- Upper shell of the water tank in a window cleaning robot, for at least 60 ml.
- Datum: robot's centre, Y up the pane, Z from the glass, mm.
- Closed below, for good, by an ABS base at Z19.4: 72 × 43, R6, centred at (0, 67.5). The base has a tongue 1.5 high, 2.3 inside its edge.
- Upper wall: a grommet for the upper nozzle needs a 9 mm hole at X0, Z36.5. The nozzle's back is at Y90.3.
- Lower wall: a silicone hose, 8 × 5, leaves toward −Y at X26, Z36.5, with a 3.4 wick inside it.
- Holds a 6 thick felt, centred at Z36.5, from above.
- An 8 mm stick-on vent valve, 1.2 thick, sits on top; it lets up to 2 kPa of vacuum build up.
- Handle parts above start at Z50.3 (Z51.7 over the valve), or Z49.5 beyond X±35, the fan's ears end at Y41.2 near X21.
- Beside the tank, the handle's screw heads hang to Z47.1 beyond X±37.2, and its lead forks to Z45.5 at X±20, ending at Y45.5.
- 60,000 a year.

The joint to the ABS base must never leak, so I weld it, and that settles the material: the same ABS, injection-moulded. Ultrasonic welding won't seal a flat rim reliably, so the rim has a pointed ridge all round, 0.5 mm high and 1 mm wide at its root, to melt into the joint. It's drawn unmelted, down to Z18.9. Spread over the rim, the melt lifts the tank by about 0.13 mm at most, which the room above it allows. Walls are 2.2 mm thick. Inside, 67.6 × 38.6 × 27.4 mm gives about 69 ml after corners and draft. The top lies at Z49, 1.3 mm under the handle's parts, and its edge is rounded by 3.5 mm. The handle's screw heads and lead forks hang lower, but clear the tank's sides by 1.7 and 1 mm.

The hose pushes onto a 6 mm spigot with a low barb, 7 mm long beyond the wall. Its 3.7 mm bore lets the wick through. A small pad under the spigot has reversed draft, so the mould can part along the spigot's axis and still release the wall below it.

Two ribs inside reach down to Z39.5 and hold the felt at the height of both outlets. The grommet's hole has a 0.3 mm lead-in. A 2 mm hole in the top serves the valve.

CAD program (CadQuery, mm):

```python
"""Tank."""

import math
import cadquery as cq

DRAFT = 1
RIB_DRAFT = 0.6
RIB = 1.5
EAR = 2  # thickness of the base, from GASKET_Z up
GASKET_Z = 17.4
TANK_W, TANK_L, TANK_R, TANK_Y, TANK_TOP, TANK_WALL = 72, 43, 6, 67.5, 49, 2.2
RIDGE_W, RIDGE_H, RIDGE_LEAN = 1, 0.5, 42  # for welding; 0.1 wide at its tip
OUTLET_X, OUTLET_L, OUTLET_PAD = 26, 7, 7.6
PICKUP_W, PICKUP_T, PICKUP_RIB_X = 6, 6, 18
NOZZLE_Y = 99.7
NOZZLE_Z = 36.5
NOZZLE_PLATE_T = 1.6
NOZZLE_DEPTH = 7.8
NOZZLE_BACK = NOZZLE_DEPTH + NOZZLE_PLATE_T
SPIGOT_D = 6
SPIGOT_BORE = 3.7
BARB = 0.2
GROMMET_D = 9
GROMMET_FLANGE = 1.6


def rounded(inset, z):
    """The tank's outline at z, moved in by the inset."""
    sketch = cq.Sketch().rect(TANK_W - 2 * inset, TANK_L - 2 * inset).vertices().fillet(TANK_R - inset)
    return cq.Workplane("XY", origin=(0, TANK_Y, z)).placeSketch(sketch)


def turned(origin, *profile):
    """A profile of (radius, distance) points revolved about the line from the origin toward -Y."""
    return (
        cq.Workplane("XY", origin=origin)
        .polyline([(r, -d) for r, d in profile])
        .close()
        .revolve(360, (0, 0), (0, 1))
    )


def hole(origin, d, z0, z1, lead):
    """A hole toward -Y or back, from its mouth at z0 to z1, with a lead-in chamfer."""
    r = d / 2
    return turned(origin, (0, z0), (r + lead, z0), (r, z0 + math.copysign(lead, z1 - z0)), (r, z1), (0, z1))


def spigot(origin, d, length):
    """For a soft hose, with a low barb."""
    r = d / 2
    waist = r - BARB * d / SPIGOT_D - 0.05
    return turned(
        origin,
        (0, 0),
        (r, 0),
        (r - 0.05, length - 4.2),
        (waist, length - 3.6),
        (waist, length - 2.8),
        (r - 0.05, length - 2.2),
        (r - 0.4, length),
        (0, length),
    )


def tank_form(inset):
    rim = GASKET_Z + EAR
    return rounded(inset, rim).extrude(TANK_TOP - inset - rim, taper=DRAFT).faces(">Z").edges().fillet(3.5 - inset)


def weld_ridge():
    """Runs round the middle of the rim."""
    rim, tip = GASKET_Z + EAR, GASKET_Z + EAR - RIDGE_H
    outer = (TANK_WALL - RIDGE_W) / 2
    inner = outer + RIDGE_W - RIDGE_H * math.tan(math.radians(RIDGE_LEAN))  # at the tip
    ridge = rounded(outer, rim).extrude(-RIDGE_H, taper=RIDGE_LEAN)
    return ridge.cut(rounded(inner, tip).extrude(RIDGE_H + 0.1, taper=RIDGE_LEAN))


TANK_OUTLET = (OUTLET_X, TANK_Y - TANK_L / 2 + 1, NOZZLE_Z)
TANK_PORT = (0, NOZZLE_Y - NOZZLE_BACK - GROMMET_FLANGE, NOZZLE_Z)


def make_tank():
    tank = tank_form(0).cut(tank_form(TANK_WALL))

    ceiling = TANK_TOP - TANK_WALL
    pickup_ribs = (
        cq.Workplane("XY", origin=(0, TANK_Y, ceiling))
        .pushPoints([(-PICKUP_RIB_X, 0), (PICKUP_RIB_X, 0)])
        .rect(RIB, PICKUP_W)
        .extrude(NOZZLE_Z + PICKUP_T / 2 - ceiling, taper=RIB_DRAFT)
    )
    tank = tank.union(pickup_ribs)

    breather = cq.Workplane("XY", origin=(0, TANK_Y, ceiling)).circle(1).extrude(TANK_WALL)
    tank = tank.cut(breather)

    wall = TANK_Y - TANK_L / 2  # a pad with reversed draft lets the mould part through the outlet's barb
    pad = (
        cq.Workplane("YZ", origin=(OUTLET_X, 0, 0))
        .polyline([(wall, GASKET_Z + EAR), (wall + 1, GASKET_Z + EAR), (wall + 1, NOZZLE_Z), (wall - 0.3, NOZZLE_Z)])
        .close()
        .extrude(OUTLET_PAD / 2, both=True)
    )
    tank = tank.union(pad)

    tank = tank.union(spigot(TANK_OUTLET, SPIGOT_D, OUTLET_L + 1))
    tank = tank.cut(hole(TANK_OUTLET, SPIGOT_BORE, OUTLET_L + 1, -2, lead=0.2))
    tank = tank.cut(hole(TANK_PORT, GROMMET_D, -0.2, TANK_WALL + 1, lead=0.5))
    return tank.union(weld_ridge())


result = make_tank()
```
